A motor turns an M8 x 1 stainless screw at up to 600 rpm, and this nut turns that into 10.5 mm of electrode travel in a vacuum capacitor. The nut does not rotate.

It fixes to the end of a stem 21.97 mm across, with a 12 mm bore and four M2.5 threads on a 17 mm circle. That end face is the datum. At the inner stop it is level with the face of a guide sleeve of 22 mm bore, on which the nut must land. The screw's tip is then 23 mm inside the stem. The outer stop is a ledge with a 22.5 mm hole, 13.5 mm from the sleeve's face, in a chamber 26 mm across. A circlip turns 3 mm beyond the ledge's face.

Thrust reaches 554 N in running and 2,050 N when driven on to a stop. Life is two million cycles. The nut is baked at 450 °C before it is greased, and grease is later added by needle from the outer side. We need 2,000 a year.

Tin bronze runs well on a greased stainless screw and survives the 450 °C bake, which a plastic nut would not. The nut is turned.

The body reaches 23 mm into the stem, as far as the screw's tip at the inner stop. With the flange that gives 24.5 mm of thread, and the flank pressure is 554 / (π × 7.35 × 0.54 × 24.5) = 1.8 MPa. Wear over two million cycles is still to be tested.

The stops lie 13.5 mm apart and the travel is 10.5 mm, so the flange is 3 mm thick. At 25 mm across, its rim overlaps both stop faces. The smaller contact, on the ledge, is 70 mm², so 2,050 N gives 29 MPa.

Four 2.7 mm holes take M2.5 screws. Their heads lie within 21.5 mm, so they enter the ledge's hole, and at 2.5 mm high they stay 0.5 mm short of the circlip.

The body has 0.05 mm of play in the stem. A cup 11 mm across and 1.5 mm deep in the mouth holds grease on the thread.

CAD program (FreeCAD, mm):

```python
"""Drive nut. The cup in its mouth holds lubricant on the thread.

Z points outward from the body's inner end; the stem's end face, the datum, is at z = 23.
"""

import math

import FreeCAD as App
import Part
from FreeCAD import Vector

EDGE = 0.3  # broken edges and lead-ins
STEM_BORE = 12
NUT_L, NUT_FLANGE_D, NUT_FLANGE_T, SPIGOT_PLAY, CUP_D, CUP_DEPTH = 26, 25, 3, 0.05, 11, 1.5
NUT_PCD = 17
NUT_N = 4
NUT_ANGLE = 45
NUT_HOLE = 2.7
LEAD_M = 8


def boss(d, z0, z1, x=0, y=0):
    return Part.makeCylinder(d / 2, z1 - z0, Vector(x, y, z0))


def bore(shape, d, z0, z1, x=0, y=0):
    return shape.cut(boss(d, z0, z1, x, y))


def rims(shape, *places):
    """The circular edges at these (diameter, z)."""
    return [e for e in shape.Edges if isinstance(e.Curve, Part.Circle)
            and any(abs(2 * e.Curve.Radius - d) + (e.Curve.Center - Vector(0, 0, z)).Length < 1e-3 for d, z in places)]


d = STEM_BORE - SPIGOT_PLAY
nut = boss(d, 0, NUT_L)
nut = nut.fuse(boss(NUT_FLANGE_D, NUT_L - NUT_FLANGE_T, NUT_L)).removeSplitter()
nut = bore(nut, LEAD_M, 0, NUT_L)
nut = bore(nut, CUP_D, NUT_L - CUP_DEPTH, NUT_L)
nut = nut.makeChamfer(EDGE, rims(nut, (d, 0), (NUT_FLANGE_D, NUT_L)))
for i in range(NUT_N):
    a = math.radians(NUT_ANGLE + i * 360 / NUT_N)
    nut = bore(nut, NUT_HOLE, NUT_L - NUT_FLANGE_T, NUT_L,
               NUT_PCD / 2 * math.cos(a), NUT_PCD / 2 * math.sin(a))

result = nut
Part.show(result)
```
